I need the bearing sleeve for a swinging wheel arm on a mobile robot. The arm is aluminium, 32 mm thick, with a through bore of 36 mm H7. It turns on a fixed 25 mm axle, on two bought flanged bushes: 28 mm outside, 21.5 mm long including a 1.5 mm flange, with a small bend radius under the flange.

Between its collar and its end washer the axle offers 63.2 mm, starting 1.6 mm inside the arm's inner face and running outward. Leave 0.1 mm play at each end.

The pivot carries up to 3 kN across the axle. The tyre stands 63 mm out from the arm's inner face, so it also tries to twist the arm. In turns, it pushes the arm inward along the axle with 0.7 kN. Temperature in the machine reaches 45 °C. Two per robot, 1,000 a year.

Taking two 1.5 mm flanges and the play from 63.2 mm leaves a sleeve 60 mm long. That puts the middles of the bushes 40 mm apart to resist the tyre's twist. The 32 mm arm alone is too short for both, since each reaches 20 mm in.

It's turned from free-cutting steel. The first 32 mm fits the arm. Beyond that the diameter grows to 42 mm, and this shoulder sits on the arm's outer face and sets the depth of pressing.

Nothing else stops the arm from creeping inward, so the fit must. I turn the seat to 36.08 mm h7, which is 0.03 to 0.08 mm oversize in the H7 bore. Aluminium grows more than steel: 25 degrees of warming loosens it by about 0.01 mm, so even the slackest pair still grips. The force it holds should be checked on a press.

The finished bore is 28 mm H7 for the bushes, with 1.5 mm chamfers that clear the bends under their flanges. Turned to that size at once, it wouldn't stay there: pressing closes it inside the arm by about a third of the oversize, 0.01 to 0.03 mm, and H7 allows nothing under 28 mm. The inner bush could then bind on the axle. So I turn the bore to 27.8 mm, with 1.6 mm chamfers, and it's reamed through to 28 mm H7 once the sleeve is in the arm. The model below shows the sleeve as turned, ready for pressing.

The part in build123d (millimetres):

```python
"""Pivot sleeve. z = 0 is the inner face of the arm, here called the rocker; +z points outward."""

from build123d import *

ROCKER_T = 32
PIVOT_L, PIVOT_FIT, PIVOT_OUT = 60, 36, 42  # steel sleeve in the rocker
PIVOT_BUSH_D = 28
PIVOT_BUSH_T = 1.5
PIVOT_PRESS = 0.08
PIVOT_REAM = 0.2  # left in the bore, which is reamed to 28 H7 once the sleeve is in the rocker


def turned(points):
    """A half section, as (radius, height), ready to be revolved about z."""
    with BuildSketch(Plane.XZ) as section:
        Polygon(*points, align=None)
    return section.sketch


bore, r, out, lead = (PIVOT_BUSH_D - PIVOT_REAM) / 2, (PIVOT_FIT + PIVOT_PRESS) / 2, PIVOT_OUT / 2, PIVOT_BUSH_T + PIVOT_REAM / 2
with BuildPart() as sleeve:
    revolve(turned([(bore, lead), (bore + lead, 0), (r - 0.5, 0), (r, 0.5), (r, ROCKER_T), (out, ROCKER_T), (out, PIVOT_L - 0.5), (out - 0.5, PIVOT_L),
                    (bore + lead, PIVOT_L), (bore, PIVOT_L - lead)]), Axis.Z)

result = sleeve.part
```
